The band brake of a press crankshaft has one end fixed to the frame. Design the pivot that holds this end.

- Frame: a machined round pad, 40 mm across, on 35 mm of ductile iron; the pad's face is the datum
- Band eye: 50 mm wide, from 5 to 55 mm off the pad, 36 mm outside, lined with two plain bushes of 20 mm bore
- The eye swings about 3° at every turn of the crank and must not bind or wander off
- Pull: 1,600 N at right angles to the pivot, in the middle of the eye. It comes from 400 N at the band's slack end, multiplied by about 4 over 225° of wrap at a friction of 0.35. It falls almost to nothing once a turn, up to 65 times a minute
- One fitter changes the band, with ordinary spanners
- 60 are needed a year

The band's eye needs a smooth pin that stands firmly off one face. I turn a shouldered stud from 30 mm hexagon bar in C45, so the spanner flats come with the bar, and blacken it.

An M16 thread, 22 mm long, goes into the frame, and the hexagon pulls up on the pad. It is only 4.8 mm thick, because the eye begins 5 mm out. The pin is 19.92 mm in diameter for the 20 mm bushes, and 50.4 mm long, which leaves the 50 mm eye 0.4 mm of end play. On the M12 end a washer and a self-locking nut tighten against the pin's shoulder, not against the eye, so the band stays free however hard the nut is turned.

The weakest section is the 13 mm relief behind the M16 thread. If it carried all the bending, without help from the seated hexagon, it would see 1,600 N x 34 mm / 216 mm³ = 250 N/mm², still below the yield of C45. But the pull comes and goes at every turn, and ±125 N/mm² is over twice the ±50 or so that a cut thread endures, so a loose stud would break in time. The stud therefore goes in with thread locker and is tightened to 80 N·m before the band is fitted. That clamps the hexagon with about 25 kN, where 10 kN keeps its seat closed under the pull's 1,600 N x 30 mm = 48 N·m, and the thread feels little of the swing.

The model, in CadQuery:

```python
"""Brake anchor."""

from math import sqrt
import cadquery as cq

SIDES = (-1, 1)
PAD_Y = 220
DRUM_Y = 222
DRUM_W = 56
RUN = 0.08
LEVER_PLAY = 0.2
BAND_W = 50
ANCHOR_D = 20
BRAKE_Y = DRUM_Y + DRUM_W / 2
METRIC = {3: (0.5, 3.4, 5.5, 2, 2.4, (3.2, 7, 0.5)), 4: (0.7, 4.5, 7, 2.8, 3.2, (4.3, 9, 0.8)), 5: (0.8, 5.5, 8, 3.5, 4.7, (5.3, 10, 1)),
          6: (1, 6.6, 10, 4, 5.2, (6.4, 12, 1.6)), 8: (1.25, 9, 13, 5.3, 6.8, (8.4, 16, 1.6)), 10: (1.5, 11, 16, 6.4, 8.4, (10.5, 20, 2)),
          12: (1.75, 13.5, 18, 7.5, 10.8, (13, 24, 2.5)), 16: (2, 17.5, 24, 10, 14.8, (17, 30, 3)), 20: (2.5, 22, 30, 12.5, 18, (21, 37, 3)),
          24: (3, 26, 36, 15, 21.5, (25, 44, 4))}


def turned(outside):
    """A half section (r, z), turned about z."""
    corners = [(0, outside[0][1]), *outside, (0, outside[-1][1])]
    return cq.Workplane("XZ").polyline(corners).close().revolve(360, (0, 0, 0), (0, 1, 0))


def hexagon_rim(flats, z0, z1):
    """The half section that chamfers the corners of a hexagon."""
    corner, edge = flats / sqrt(3) + 0.01, flats / 16
    return [(flats / 2 - 0.1, z0), (corner, z0 + edge), (corner, z1 - edge), (flats / 2 - 0.1, z1)]


def from_hexagon(flats, outside):
    """Turned from hexagon bar."""
    z0, z1 = outside[0][1], outside[-1][1]
    bar = cq.Workplane("XY", origin=(0, 0, z0)).polygon(6, 2 * flats / sqrt(3)).extrude(z1 - z0)
    return bar.intersect(turned(outside))


def stud_end(m, length, shoulder=0, way=-1):
    """The half section of a threaded end with its relief; from the shoulder it points along way."""
    pitch = METRIC[m][0]
    core = m / 2 - 0.75 * pitch
    corners = [(core, 0), (core, 2 * pitch), (m / 2, 2 * pitch), (m / 2, length - 0.75 * pitch), (core, length)]
    return [(r, shoulder + way * z) for r, z in corners[::way]]


def hexagon_stud(flats, ends, body):
    return from_hexagon(flats, [*stud_end(*ends[0]), *body, *stud_end(*ends[1])])


ANCHOR_PIN = [BRAKE_Y - PAD_Y + s * (BAND_W / 2 + LEVER_PLAY) for s in SIDES]
ANCHOR_STUD = (30, [(16, 22, 0, -1), (12, 20, ANCHOR_PIN[1], 1)], [*hexagon_rim(30, 0, ANCHOR_PIN[0]), *[((ANCHOR_D - RUN) / 2, z) for z in ANCHOR_PIN]])

result = hexagon_stud(*ANCHOR_STUD)
```
